On a tank-mounted compressor, the air dryer stands above the tank on a single upright web. We need the platform between them. Positions are from the web's mid-plane (plus toward the tank's near end) and from the tank's axis.
- The web is 8 mm thick. Its top edge, 518 mm long, lies across the tank, 285 mm above the axis, and is welded to the platform. The web keeps this width down to 232 mm above the axis, then narrows evenly to 408 mm at 156 mm.
- The dryer stands on four rubber mounts with M8 studs, at -107 and +153 mm along the tank and 228 mm to each side. The mounts' seats lie 290 mm above the axis.
- Stiff steel pipes join dryer and tank, so the platform mustn't spring, and the dryer needs a little play to line up.
- Dryer and filters are estimated at up to 55 kg, still to be weighed. Doubled for transport: 1080 N.
- Room: 250 mm to each side of the web, 327 mm to each side of the axis. The tank is 456 mm in diameter.
- 400 a year.

The web holds the platform along one line only, so the mounts at +153 mm hang on a lever of 149 mm from the web's face. As a flat plate of 560 x 5 mm it would be strong enough: half the load gives 540 x 149 / (560 x 5² / 6) = 34 MPa. But it would dip by 540 x 149³ / (3 x 210 000 x 5830) = 0.49 mm, and the pipes would feel every bump.

So the two edges that run along the tank are folded down 96 mm, which turns the plate into a deep channel along the overhang. Their lower edges are turned inward at 45° to stiffen them. The sides stand 560 mm apart, wider than the tank, and hang past it.

It is S235, 372 mm long, laser-cut and bent four times. The 5 mm thickness fills the height between web and mounts. The four holes are 10 mm for M8 studs, so the dryer can shift 1 mm each way to meet its pipes.

The part in build123d (millimetres):

```python
"""Dryer platform.
Its origin is on the top face, 290 above the tank's axis and 27 from the web's mid-plane; x points toward the tank's near end.
PLATFORM_X and the x of DRYER_MOUNTS are counted along the whole machine, where the web's mid-plane lies at 1527."""

import math
from build123d import *

UP = (0, 0, 1)
HOME = Location()
CUT = Mode.SUBTRACT
PLATFORM_X = 1554
PLATFORM_L = 372
PLATFORM_HALF = 280
PLATFORM_T = 5
PLATFORM_DROP = 96
PLATFORM_LIP = 23
DRYER_MOUNTS = [(x, y) for x in (1420, 1680) for y in (-228, 228)]


def rounded_path(points, radii, closed=False):
    """Lines from point to point, with an arc at each corner that has a radius."""
    points, corners = [Vector(p) for p in points], []
    for k, (p, radius) in enumerate(zip(points, radii)):
        if not radius:
            corners.append((p, None, p))
            continue
        back, on = (points[k - 1] - p).normalized(), (points[(k + 1) % len(points)] - p).normalized()
        half = math.acos(back.dot(on)) / 2
        leg = radius / math.tan(half)
        corners.append((p + back * leg, p + (back + on).normalized() * (radius / math.sin(half) - radius), p + on * leg))
    edges = []
    for k, (start, middle, end) in enumerate(corners):
        if middle is not None:
            edges.append(Edge.make_three_point_arc(start, middle, end))
        following = corners[(k + 1) % len(corners)][0]
        if (closed or k < len(corners) - 1) and (following - end).length > 1e-6:
            edges.append(Edge.make_line(end, following))
    return edges


def prism(wires, z0, z1, mode=Mode.ADD, place=HOME, pierced=()):
    """Extrudes one outline, or each of several, from z0 to z1."""
    add([place * Pos(0, 0, z0) * Solid.extrude(Face(w, list(pierced)), (0, 0, z1 - z0)) for w in (wires if isinstance(wires, list) else [wires])], mode=mode)


def bosses(d, starts, direction, length, mode=Mode.ADD):
    add([Solid.make_cylinder(d / 2, length, Plane(Vector(p), z_dir=direction)) for p in starts], mode=mode)


def round_bar(d, z0, z1, centres=((0, 0),), mode=Mode.ADD):
    bosses(d, [(x, y, min(z0, z1)) for x, y in centres], UP, abs(z1 - z0), mode)


def holes(d, z0, z1, centres=((0, 0),)):
    round_bar(d, z0, z1, centres, CUT)


def bent_section(points, t, r=None):
    """The section of a folded sheet: the points run along one face, the metal lies to their left, r is the inside radius."""
    r, points = r or t, [Vector(p) for p in points]
    normals = [Vector(UP).cross((b - a).normalized()) for a, b in zip(points, points[1:])]
    far = [p + (a + b) * (t / (1 + a.dot(b))) for p, a, b in zip(points, normals[:1] + normals, normals + normals[-1:])]
    lefts = [a.cross(b).Z > 0 for a, b in zip(normals, normals[1:])]
    near_side = rounded_path(points, [0, *(r + t if left else r for left in lefts), 0])
    far_side = rounded_path(far, [0, *(r if left else r + t for left in lefts), 0])
    return Wire([*near_side, Edge.make_line(points[-1], far[-1]), *far_side[::-1], Edge.make_line(far[0], points[0])])


side = [(PLATFORM_HALF - PLATFORM_LIP, -PLATFORM_DROP - PLATFORM_LIP), (PLATFORM_HALF, -PLATFORM_DROP), (PLATFORM_HALF, 0)]
with BuildPart() as platform:
    prism(bent_section(side + [(-y, z) for y, z in side[::-1]], PLATFORM_T), -PLATFORM_L / 2, PLATFORM_L / 2, place=Plane.YZ.location)
    holes(10, -PLATFORM_T, 0, [(x - PLATFORM_X, y) for x, y in DRYER_MOUNTS])

result = platform.part
```
